Dirty water sucked off a station floor carries paper, cable ties and bottle caps. This part catches them as the water enters the recovery tank. Heights are from the tank's top face, lengths from the rear edge of its clear opening.

- Opening: 188 mm long, 252 mm wide, corner radius 24 mm.
- Round it runs a soft ledge 2 mm high and 9 mm wide; a sealing bulb stands beyond that. The tank's lid leaves 12 mm above the top face.
- The inlet tube, bore 32 mm, ends at the rear edge on the centre line, its axis 40 mm down.
- A float housing begins 113 mm ahead of the rear edge.
- The full tank's level is 77 mm down; caught debris must not float back out over the inlet side.
- Hold back pieces thicker than 4 mm, and let the water through.
- A cleaner lifts it out by hand and knocks it empty. 300 a year.

The basket hangs in the rear part of the opening, 104 × 250 mm at its rim, clear of the float housing. A 9 mm lip at the back and sides rests on the soft ledge. At the front the lip is only 1 mm, as the float housing is close.

Water comes in through a notch in the rear wall, 150 mm wide at the top. Its sill lies 61 mm below the tank's top: 5 mm under the inlet's bore, and 16 mm above the full level, so debris stays in. Below the sill there is room for about 1.1 L.

The floor has 52 slots of 32 × 3 mm, about 5,000 mm² in all, some six times the inlet's bore.

It is injection-moulded in polypropylene with 2 mm walls. The walls lean in by 3 degrees, which releases the part from its mould and lets it lift straight out of the tank. The notch is open at the top.

The part in CadQuery (millimetres):

```python
"""Debris basket. z = 0 is the top of its rim, 4 mm above the tank's top face; x runs forward, and the opening's rear edge lies at x = 132."""

import math
import cadquery as cq

DRAFT = 3
BASKET_RIM = (133, -125, 237, 125, 23)
BASKET_H = 120
BASKET_LIP = 9
BASKET_GATE = (150, 63)  # the notch that lets the dirty water in: its width at the top, and how far its sill lies below the lip's underside, 16 above the full tank's level

x0, y0, x1, y1, corner = BASKET_RIM
middle = (x0 + x1) / 2


def inset(by):
    """The rim's outline moved inward; its radii shrink with it."""
    return cq.Sketch().rect(x1 - x0 - 2 * by, y1 - y0 - 2 * by).vertices().fillet(corner - by)


def basket_form(w):
    floor = inset(w + BASKET_H * math.tan(math.radians(DRAFT)))
    return (
        cq.Workplane("XY", origin=(middle, 0, 0))
        .placeSketch(floor.moved(cq.Location((0, 0, w - BASKET_H))), inset(w))
        .loft(ruled=True)
    )


def basket_core():
    """The basket's hollow, with the notch in its rear wall."""
    half, sill = BASKET_GATE[0] / 2, -BASKET_GATE[1] - 2
    notch = (
        cq.Workplane("YZ", origin=(x0 - 40, 0, 0))
        .polyline([(-half, 0), (10 - half, sill), (half - 10, sill), (half, 0)])
        .close()
        .extrude(60)
        .edges("|X")
        .edges("<Z")
        .fillet(10)
    )
    return basket_form(2).union(notch)


lip_x0, lip_x1 = x0 - BASKET_LIP, x1 + 1
lip = (
    cq.Sketch()
    .rect(lip_x1 - lip_x0, y1 - y0 + 2 * BASKET_LIP)
    .vertices("<X")
    .fillet(corner + BASKET_LIP)
    .reset()
    .vertices(">X")
    .fillet(6)
    .reset()
)
rim = (
    cq.Workplane("XY", origin=((lip_x0 + lip_x1) / 2, 0, 0))
    .placeSketch(lip)
    .extrude(-2, taper=DRAFT)
)
slots = (
    cq.Workplane("XY", origin=(middle, 0, -BASKET_H))
    .rarray(40, 8, 2, 26)
    .rect(32, 3)
    .extrude(2)
)

result = basket_form(0).union(rim).cut(basket_core()).cut(slots)
```
